- Half of a clamp that holds a hose on a robot's shoulder. Two identical halves meet round the limb.
- The limb is a painted aluminium casting, 210 mm in diameter, with no holes to spare.
- M4 × 12 screws with nuts draw the halves together on both sides.
- On one half a 26 mm long box-section standoff is welded at the crown. The hose holder's screw is tightened from inside the clamp, with a key that needs a 7 mm hole.
- The hose's middle is 170 mm from the limb's axis, and the hose may pull sideways with 100 N.
- People guide the arm by hand here.
- 200 robots a year, so 400 halves.

The clamp must resist 100 N × 0.17 m = 17 N m by friction alone. With 250 N in each screw, the band grips with about 0.15 × 2π × 250 N at 105 mm radius, or 25 N m.

The same 250 N bends the ears. On a strip 30 mm wide and 1.5 mm thick, with the screw 9 mm outside the band's middle, the root sees about 200 MPa. That is close to what 304 bears, so the screws get only 0.2 × 250 N × 4 mm, or 0.2 N m, from a torque driver. So light a pull doesn't keep a nut from working loose on a moving arm, so the threads are set with threadlocker.

The strip is cut by laser, its 12 mm ears are bent, then it is rolled to the limb's radius. The ears stay 4 mm apart when the band touches the limb, which leaves travel for tightening. A 7 mm hole at the crown lets the key through, and both halves have it so that one piece serves twice.

Hands meet the edges, so they are broken by 0.3 mm. The strip is too limp to tumble at this size, so a brush machine does it.

The model, in CadQuery:

```python
"""Shoulder band. Half a clamp band, with an ear at each end and a hole at its crown for the holder's key."""

import math
import cadquery as cq

BAND, BAND_WIDTH, BAND_FLAT, EAR, EAR_HOLE, EAR_GAP = 1.5, 30, 2, 12, 7, 4
BANDS = {"Shoulder": 105}
CLEAR = {3: 3.4, 4: 4.5, 5: 5.5, 6: 6.6, 8: 9, 10: 11, 12: 13.5}
EDGE_BREAK = 0.3  # cut edges that a hand meets are broken


def polar(r, angle):
    return (r * math.cos(math.radians(angle)), r * math.sin(math.radians(angle)))


def ear_root(r):
    """The centre of the bend between a band and its ear."""
    y = EAR_GAP / 2 + 2 * BAND
    return math.sqrt((r + 2 * BAND) ** 2 + BAND_FLAT ** 2 - y * y), y


r = BANDS["Shoulder"]

(x, y), t = ear_root(r), BAND
out_x, out_y = polar(1, math.degrees(math.atan2(y, x) + math.atan2(BAND_FLAT, r + 2 * t)))

band = (
    cq.Workplane("XY", origin=(0, 0, -BAND_WIDTH / 2))
    .moveTo(x + EAR, y - t)
    .lineTo(x, y - t)
    .tangentArcPoint((x - out_x * t, y - out_y * t), relative=False)
    .lineTo(out_x * (r + t), out_y * (r + t))
    .threePointArc((0, r + t), (-out_x * (r + t), out_y * (r + t)))
    .lineTo(-x + out_x * t, y - out_y * t)
    .tangentArcPoint((-x, y - t), relative=False)
    .lineTo(-x - EAR, y - t)
    .lineTo(-x - EAR, y - 2 * t)
    .lineTo(-x, y - 2 * t)
    .tangentArcPoint((-x + out_x * 2 * t, y - out_y * 2 * t), relative=False)
    .lineTo(-out_x * r, out_y * r)
    .threePointArc((0, r), (out_x * r, out_y * r))
    .lineTo(x - out_x * 2 * t, y - out_y * 2 * t)
    .tangentArcPoint((x, y - 2 * t), relative=False)
    .lineTo(x + EAR, y - 2 * t)
    .close()
    .extrude(BAND_WIDTH)
)

ear_holes = (
    cq.Workplane("XZ", origin=(0, y - t, 0))
    .pushPoints([(side * (x + EAR_HOLE), 0) for side in (-1, 1)])
    .circle(CLEAR[4] / 2)
    .extrude(t)
)
key_hole = cq.Workplane("XZ", origin=(0, r + t, 0)).circle(7 / 2).extrude(t + 0.5)
band = band.cut(ear_holes).cut(key_hole)

# the rims of both end faces, and the tips of the ears
result = band.edges(">Z or <Z or (|Z and (>X or <X))").chamfer(EDGE_BREAK)  # the largest is too limp to be tumbled
```
